- Opens a plier-type punch after each cut.
- Datum: pivot axis and the tool's middle plane, tool open; x toward the handles, y toward the upper handle.
- A 6.85 mm pin runs along the axis. The lever walls beside it leave 10.5 mm.
- Each handle is a channel with a rounded back. The spring may press inside the upper one with its wire centred near (34.5, 20.8), 3.5 mm above the middle plane, and inside the lower one near (45.9, -33.4), 3.5 mm below it.
- Motion: the handles close by 15°.
- Wanted: 3 to 10 N at the handle ends, 150 mm from the pivot, through the whole stroke.
- It goes in from the handle side, before the pin.
- Damp storage; 100,000 a year.

The pin already stands at the centre of motion, so a torsion coil round it needs no mounting of its own. The wire is 2 mm spring steel, coiled to a mean diameter of 10 mm. This leaves 8 mm inside, and still 7.9 mm when closing winds it tighter. About 3.3 turns at 2.1 mm pitch take 9 mm of the 10.5 mm.

Straight legs of 40 and 56.5 mm reach into the handles. With a third of their length counted, about 137 mm of wire works: 206,000 × 0.785 / 137 ≈ 1,180 N·mm per radian.

Free, the legs stand 28° further apart than when fitted. That gives 3.8 N when open and 5.9 N when closed. But the round corners of the backs push the legs toward the crowns. There the legs stand about 4° further apart, which leaves about 3.3 N when open and 5.4 N when closed. With only 24°, the open force would drop to about 2.7 N at the crowns, 0.3 N under the target. The model shows the spring as fitted.

Closed, the coil bears about 1,200 MPa if the legs lie at the crowns, and 1,320 MPa if they stick in the corners, so the wire is stress relieved after coiling. It is then blackened and oiled against the damp.

The model, in CadQuery:

```python
"""Return spring, as fitted. Free, its legs stand 28 degrees further apart."""

import math

import cadquery as cq

WIRE, COIL_R, COIL_PITCH, COILS = 2, 5, 2.1, 3
NEAR_LEG, NEAR_LEG_L = -31, 56.5  # direction, and length
FAR_LEG, FAR_LEG_L = 24, 40
COIL_WRAP = 360 * COILS + 180 + NEAR_LEG - FAR_LEG
COIL_H = COIL_PITCH * COIL_WRAP / 360


def polar(length, angle):
    a = math.radians(angle)
    return cq.Vector(length * math.cos(a), length * math.sin(a), 0)


coil = cq.Wire.makeHelix(
    COIL_PITCH, COIL_H, COIL_R, center=cq.Vector(0, 0, -COIL_H / 2), lefthand=True
).moved(cq.Location(cq.Vector(0, 0, 0), cq.Vector(0, 0, 1), NEAR_LEG - 90))

spring = (
    cq.Workplane(cq.Plane(origin=coil.positionAt(0), normal=coil.tangentAt(0)))
    .circle(WIRE / 2)
    .sweep(coil, isFrenet=True)
)
near, far = spring.faces("<Z").val(), spring.faces(">Z").val()
near_leg = cq.Solid.extrudeLinear(near, polar(NEAR_LEG_L, NEAR_LEG))
far_leg = cq.Solid.extrudeLinear(far, polar(FAR_LEG_L, FAR_LEG))

result = spring.union(cq.Workplane(obj=near_leg)).union(cq.Workplane(obj=far_leg))
```
